Design the hub that joins a plastic track sprocket to its drive shaft. The shaft's seat is 35 mm, with a 10 mm wide key that stands 3 mm proud, and a 40 mm collar at one end. From that collar there are 92 mm of shaft before the next bearing, and a circlip may hold the hub. The sprocket is 25 mm thick with a 52 mm bore, and its near face lies 10 mm from the collar. Six M8 screws on a 78 mm circle pass through it in steel sleeves, 16 mm across, which must bear on the hub. Torque peaks at 230 N m and reverses often, in mud. Stay inside a 160 mm circle, clear of the track. The machine count asks for 100 hubs a year.

Reversing torque through a key sets the length. At 230 N m the key is pushed with 13.1 kN. In a 60 mm hub a 56 mm key has 46 mm of straight flank, so the pressure is 13,100 / (3 × 46) = 95 MPa. A hub that ended flush with the sprocket, at 35 mm, would take a 32 mm key and see about 200.

C45 suits the keyway and the threads. The hub is turned, its keyway broached, its flange drilled and tapped, and the whole blackened.

The flange is 10 mm thick, which fills the space between collar and sprocket and gives the M8 threads their depth. At 98 mm across it backs each sleeve over its full face. The spigot is 51.9 mm, so the sprocket slides on and runs true. The bore has a lead at both ends.

CAD program (CadQuery, mm):

```python
"""Sprocket hub."""

import cadquery as cq

HUB_FLANGE_D, HUB_FLANGE_T, HUB_SPIGOT_D, HUB_L, HUB_BORE, HUB_BOLT_R, HUB_BOLTS = 98, 10, 52, 60, 35, 39, 6
HUB_KEY = (10, 8, 5, 3.3)  # DIN 6885: width, height, depth in the shaft and in the hub


def half_section(points):
    """The half section of a turned piece, from (radius, z) corners."""
    return cq.Workplane("XZ").polyline(points).close()


def keyway(d, key, length):
    """A DIN 6885 keyway toward +x, for a bore of diameter d."""
    return cq.Workplane("XY").box(d / 2 + key[3], key[0], length, centered=(False, True, False))


HUB_LEAD = 0.8
HUB_OUTSIDE = [(HUB_FLANGE_D / 2 - 1, 0), (HUB_FLANGE_D / 2, 1), (HUB_FLANGE_D / 2, HUB_FLANGE_T - 1), (HUB_FLANGE_D / 2 - 1, HUB_FLANGE_T),
               (HUB_SPIGOT_D / 2 - 0.05, HUB_FLANGE_T), (HUB_SPIGOT_D / 2 - 0.05, HUB_L - 1), (HUB_SPIGOT_D / 2 - 1.05, HUB_L)]

r, c = HUB_BORE / 2, HUB_LEAD
screws = cq.Workplane("XY").polarArray(HUB_BOLT_R, 30, 360, HUB_BOLTS).circle(8 / 2).extrude(HUB_FLANGE_T)
hub = (
    half_section([(r, c), (r + c, 0), *HUB_OUTSIDE, (r + c / 2, HUB_L), (r, HUB_L - c / 2)])
    .revolve(360, (0, 0, 0), (0, 1, 0))
    .cut(keyway(HUB_BORE, HUB_KEY, HUB_L))
    .cut(screws)
)

result = hub
```
